The front axle beam of a warehouse robot rocks about a lengthwise pin. This piece ties the pin's two bearing seats to the welded frame.

Datum: the floor plate's top, under the middle of the pin; x across, y along the pin.

- Joins two rails whose inner faces are at x ±231, and stands on the 5 mm floor plate.
- Two bearing seats stand on it, at y ±23. Each has a foot 109.95 wide and 20 long, its sole at z 13, and two M10 screws from above at x ±45.
- Both seats must come into line without adjustment.
- Two rubber buffers with M6 studs 10 long stand at x ±85, z 15. The beam's end stop lands at z 15, about 62 either side of the middle.
- Load: the seats pull upward on it with up to 10.8 kN in a brake stop.
- Indoor use; 200 a year.

The piece is a bridge between the rails with one precise feature, the line of the two seats. I cut it by laser from 15 mm S355, 462 x 80 mm, so it fills the gap between the rails and reaches 7 mm past each seat.

A channel 110 wide and 2 deep is milled across it. Its shoulders hold both feet sideways, so one cut sets the two bearings in line, and its floor gives the soles their height of 13 mm. The plate beside it stays at 15 mm for the buffers and the end stop.

The M10 holes have 13 mm of thread under the channel, and the M6 holes take the 10 mm studs whole. Milling and tapping come before welding, while the piece is small enough to clamp easily. The welds then lie at the ends and edges, away from the channel. Powder coat follows with the frame, with the channel and the tapped holes masked: 0.06 mm or more of powder on each shoulder would take at least 0.12 mm, and the feet have only 0.05 mm of play.

CAD program (CadQuery, mm):

```python
"""Beam pad. Its top beside the channel lies on z = 0, which is the brief's z 15; x and y are the brief's."""

import cadquery as cq


def pair(x, y):
    return [(-x, y), (x, y)]


def quad(x, y):
    return pair(x, -y) + pair(x, y)


RAIL_X = 231
PAD_T = 15
BEAM_PAD_W = 80
CHANNEL_DEPTH = 2
ARM_T = 20
SEAT_GAP = 3
SEAT_T = 20
SEAT_FOOT = 110
SEAT_SCREW = 45
SEAT_FACE = ARM_T / 2 + SEAT_GAP
BUFFER_AT = 85
SEAT_HOLES = quad(SEAT_SCREW, SEAT_FACE + SEAT_T / 2)  # about a pivot whose pin lies along y


def make_beam_pad():
    channel = cq.Workplane("XY").rect(SEAT_FOOT, BEAM_PAD_W).extrude(-CHANNEL_DEPTH)
    return (
        cq.Workplane("XY")
        .rect(2 * RAIL_X, BEAM_PAD_W)
        .extrude(-PAD_T)
        .cut(channel)
        .pushPoints(SEAT_HOLES)
        .circle(10 / 2)
        .cutThruAll()
        .pushPoints(pair(BUFFER_AT, 0))
        .circle(6 / 2)
        .cutThruAll()
    )


result = make_beam_pad()
```
